The tail of a snake robot houses a fuse board and takes the pull of the supply cable. This is its lower half; 20 a year. Datum: last joint's axis at x = 0, forward = +x, z up, body centre = origin; mm.

- Last body section: a wall with its inner face at z = -25.5, ending at x = -36. M3 screws come from outside at x = -26 and -16. Inside, |y| < 14 is free up to z = -23, and |y| < 9 up to z = -21.5.
- Lid: on top, outer face z = 25.5, falling 25° behind x = -48. Its half-width goes from 26 at x = -40 to 9 at x = -118, where its end wall closes the tail. It is also screwed to the last section, and folds under this part for an M3 screw at x = -109.
- Board: x = -99 to -44, up to 31 wide, underside z = -19.5; M3 at (-60, -11.5) and (-95, ±6.5).
- Loads: 60 N backward at the two rear board screws; 13 N up at x = -109.

The tray is a 1 mm 5052 blank with two tapered side walls bent up, cut along the top to follow the lid's slope. The walls stop short of the lid's end wall. The tray is still 19.4 mm wide outside at its tip, but its walls are about as high as it is wide all along: 18 mm there, 50 at the front. While the second wall is bent, the first leans in as far as the punch's middle. A straight punch would hit it, so the brake needs a gooseneck punch with room for a 50 mm wall.

A tongue 24 mm wide runs forward inside the last section's wall. Alone it would fail: the 13 N lifts it off the wall as far as the screw at x = -26, and at 83 mm bends it there with 1080 N mm, or 327 MPa in the 19.8 × 1 mm that the nut's hole leaves of a sheet that yields at 190. With the lid screwed on at the tip, tray and lid work as a box, and the same moment becomes about 22 N of push and pull 50 mm apart. The tail must therefore run closed.

All six fastenings are press-in: three nuts take screws from outside, and three standoffs hold the board. The two rear standoffs share the cable's pull, 30 N each.

The model, in CadQuery:

```python
"""Tail tray."""

from math import cos, hypot, radians, tan
import cadquery as cq

SHEET = 1.5  # the last section's wall
COVER_SHEET = 1  # head and tail
SEAM = 0.3  # between sheet edges that meet
CORNER = 1.5  # on free corners
CLINCH_HOLE = 4.2  # for self-clinching nuts and standoffs
HALF = 27  # centre line to the outside of that wall
INSIDE = HALF - SHEET
FRAME_REAR = -36
WALL_HOLES = (-26, -16)
TAIL_FRONT, TAIL_CREASE, TAIL_END = FRAME_REAR - 4, -48, -118
TAIL_HALF, TAIL_ANGLE = 26, 25
TAIL_TIP_HALF = 9
TONGUE_WIDTH, TONGUE_END = 24, WALL_HOLES[1] + 5
TAIL_FOOT_SCREW = -109
FUSE_BOARD_AT = -64
FUSE_BOARD_SCREW = (4, -11.5)
CLAMP_AT = -31
CLAMP_SCREWS = 13
FUSE_BOARD_HOLES = [FUSE_BOARD_SCREW, *[(CLAMP_AT, s * CLAMP_SCREWS / 2) for s in (-1, 1)]]


def both_sides(points):
    """A whole outline, anticlockwise, from its half at +y listed from front to rear."""
    return points + [(x, -y) for x, y in reversed(points)]


def tail_half(x):
    return TAIL_HALF + (TAIL_TIP_HALF - TAIL_HALF) * (x - TAIL_FRONT) / (TAIL_END - TAIL_FRONT)


def tail_top(x):
    return INSIDE - max(TAIL_CREASE - x, 0) * tan(radians(TAIL_ANGLE))


t = COVER_SHEET
inset = 2 * t * hypot(1, (TAIL_HALF - TAIL_TIP_HALF) / (TAIL_FRONT - TAIL_END))
wall_end = TAIL_END + 3 * t + SEAM
front, rear = (TAIL_FRONT, TAIL_HALF - inset), (wall_end, tail_half(wall_end) - inset)
length, foot = hypot(front[0] - rear[0], front[1] - rear[1]), -INSIDE + 2 * t

outline = both_sides([(TONGUE_END, TONGUE_WIDTH / 2), (TAIL_FRONT + t, TONGUE_WIDTH / 2), (TAIL_FRONT + t, front[1] - t), front, rear])
holes = [(x, 0) for x in (*WALL_HOLES, TAIL_FOOT_SCREW)] + [(FUSE_BOARD_AT + x, y) for x, y in FUSE_BOARD_HOLES]
tray = (
    cq.Workplane("XY", origin=(0, 0, -INSIDE))
    .polyline(outline)
    .close()
    .extrude(t)
    .edges("|Z")
    .filter(lambda e: e.Center().x > TAIL_FRONT and abs(e.Center().y) < TONGUE_WIDTH / 2 + t)
    .fillet(2 * CORNER)
    .faces(">Z")
    .workplane(origin=(0, 0, 0))
    .pushPoints(holes)
    .hole(CLINCH_HOLE)
)

# side walls, cut to the slope of the lid
dx, dy = front[0] - rear[0], front[1] - rear[1]
edge = cq.Plane(
    origin=((front[0] + rear[0]) / 2, (front[1] + rear[1]) / 2, -INSIDE),
    xDir=(dx, dy, 0),
    normal=(dy, -dx, 0),
)
bend = cq.Workplane(edge).moveTo(0, t / 2).rect(length, t).revolve(90, (0, 2 * t), (1, 2 * t))


def along(x):
    return length * ((x - rear[0]) / dx - 0.5)


top = [
    (along(x), tail_top(x - t / 2) - t / cos(radians(TAIL_ANGLE)) - SEAM - foot)
    for x in (front[0], TAIL_CREASE + t / 2, rear[0])
]
wall = (
    cq.Workplane(edge)
    .workplane(offset=-2 * t)
    .center(0, 2 * t)
    .polyline([(along(rear[0]), 0), (along(front[0]), 0), *top])
    .close()
    .extrude(t)
)
side = bend.union(wall)

result = tray.union(side).union(side.mirror("XZ"))
```
